The android's pelvis needs a silver belt across its front, with an apron that narrows downward. It is trim and carries nothing, but it turns ±30° with the pelvis between fixed hip covers.

Datum: the turning axis at floor level; x to her left, y backward, z up.

It lies on a black shield of faceted section. Half width and y of its flat front, then of its rear edge:
- z 884: 8 at -56; 14 at -50
- z 925: 22 at -74; 34 at -58
- z 962: 31 at -86; 52 at -56
- z 1013: 31 at -87; 60 at -56
- z 1075: 28 at -84; 62 at -54

The shield has two screw seats at x ±20, z 990. Heads bear at y -77.5, 2.9 mm thread-forming screws point forward to y -87, and 7.4 mm sockets open forward from y -80.

Discs of 46 mm sit at (±50, -68, 962), facing (±0.62, -0.78, 0). The hip covers begin at radius 88 at z 901, 104 at z 966 and 111 from z 1010. The fixed pelvis beam lies above, from z 1069 and y -7 to 39; under it the leg flanges begin at x ±108, from z 1061. Forty a year.

A faceted trim piece that must lie on another faceted piece, 40 times a year, does not justify a mould. I print it in PA12, then smooth and spray it.

The band is 3 mm thick and spreads to x ±86, where its radius is 103 mm, so it passes the hip covers by 8 mm. Its top is at z 1066: at full turn an end runs 3 mm under the pelvis beam and stops 6 mm short of the leg flange. Its lower edge climbs from z 966 near the middle to z 990 at x 42, which takes it round the discs. The apron narrows downward to 20 mm at z 901 and has one step across it. I subtract the shield's form from band and apron, so nothing overlaps. Only the apron touches the shield: the band stands off its flat front by 1.1 mm at the lower edge and 2.2 mm at the top, and the pegs bridge that gap.

Two 7 mm pegs reach back into the shield's sockets and locate the belt. Each has a 2.3 mm pilot hole, 8.5 mm deep, in which the screw holds for 7 mm. The holes stop about 2.5 mm short of the front, so no fixing shows. A 4 mm slot is cut into each end.

CAD program (build123d, mm):

```python
"""Belt."""

from build123d import *

X, Y, Z = Vector(1, 0, 0), Vector(0, 1, 0), Vector(0, 0, 1)
CUT = Mode.SUBTRACT
FAR = 600
WALL = 3  # printed shells
PILOT = {2.2: 1.7, 2.9: 2.3}  # thread-forming screws in nylon
BELT = [((33, -92, 1013), (33, -90, 966)), ((40, -89, 1018), (42, -86, 990)), ((72, -70, 1066), (72, -70, 1010)), ((86, -56, 1066), (86, -56, 1020))]
BELT_SLOT = (84, -58, 1048)
SHIELD = [(884, 8, 14, -56, -50), (925, 22, 34, -74, -58), (962, 31, 52, -86, -56), (1013, 31, 60, -87, -56), (1075, 28, 62, -84, -54), (1120, 26, 56, -80, -54), (1166, 24, 48, -72, -52)]  # z, half widths and y of the middle and the edge
APRON = ([(10, 901), (24, 940), (30, 953), (33, 968)], [(-90, 968), (-89.5, 955), (-86.5, 952), (-78, 925), (-67.5, 901), (-63.5, 901), (-74, 925), (-86, 962), (-87, 968)])  # the stepped plate under the belt, from the front and the side
BELT_SCREWS, BELT_SEAT = [(-20, 990), (20, 990)], -77.5


def both(points):
    """Half an outline and its mirror image about the second axis."""
    return [*points, *((-u, v) for u, v in reversed(points) if u)]


def peg(at, way, d, length):
    return Solid.make_cylinder(d / 2, length, Plane(Vector(at), z_dir=Vector(way)))


def bore(spots, way, d, depth):
    """Holes that run from each spot along way."""
    add([peg(at, way, d, depth) for at in spots], mode=CUT)


def prism(axis, points, span=(-FAR, FAR), radius=0):
    """An outline drawn out along "x" (points are y, z), "y" (x, z) or "z" (x, y)."""
    plane, way = {"x": (Plane.YZ, X), "y": (Plane.XZ, Y), "z": (Plane.XY, Z)}[axis]
    face = Face(Wire.make_polygon([plane.from_local_coords(p) + way * span[0] for p in points]))
    return Solid.extrude(face.fillet_2d(radius, face.vertices()) if radius else face, way * (span[1] - span[0]))


def faceted(rings):
    """A solid whose straight-edged facets run through rings of corners."""
    sides = [Face.make_surface_from_curves(Edge.make_line(a[k - 1], a[k]), Edge.make_line(b[k - 1], b[k])) for a, b in zip(rings, rings[1:]) for k in range(len(a))]
    return Solid(Shell([*sides, Face(Wire.make_polygon(rings[0])), Face(Wire.make_polygon(rings[-1]))]))


def band(stations, wall):
    """A faceted strip round the z axis through (top, bottom) stations of its left half."""
    whole = [*([(-x, y, z) for x, y, z in s] for s in reversed(stations)), *stations]
    inward = lambda s: Vector(-s[0][0], -s[0][1], 0).normalized() * wall
    return faceted([[*map(Vector, s), *(Vector(p) + inward(s) for p in reversed(s))] for s in whole])


def shield_form(wall=0.0):
    return Solid.make_loft([Wire.make_polygon([(x, y, z + past) for x, y in both([(middle - wall / 2, front + wall), (edge - wall, back + bool(wall))])])
                            for (z, middle, edge, front, back), past in zip(SHIELD, [wall, *[0] * (len(SHIELD) - 2), bool(wall)])], ruled=True)


with BuildPart() as belt:
    add([band(BELT, WALL), prism("y", both(APRON[0])) & prism("x", APRON[1])])
    add(shield_form(), mode=CUT)
    with Locations(*((way * BELT_SLOT[0], *BELT_SLOT[1:]) for way in (-1, 1))):
        Box(14, 14, 4, mode=CUT)
    add([peg((x, BELT_SEAT - 2.5, z), -Y, 7, 9.5) for x, z in BELT_SCREWS])
    bore([(x, BELT_SEAT - 2.5, z) for x, z in BELT_SCREWS], -Y, PILOT[2.9], 8.5)

result = belt.part
```
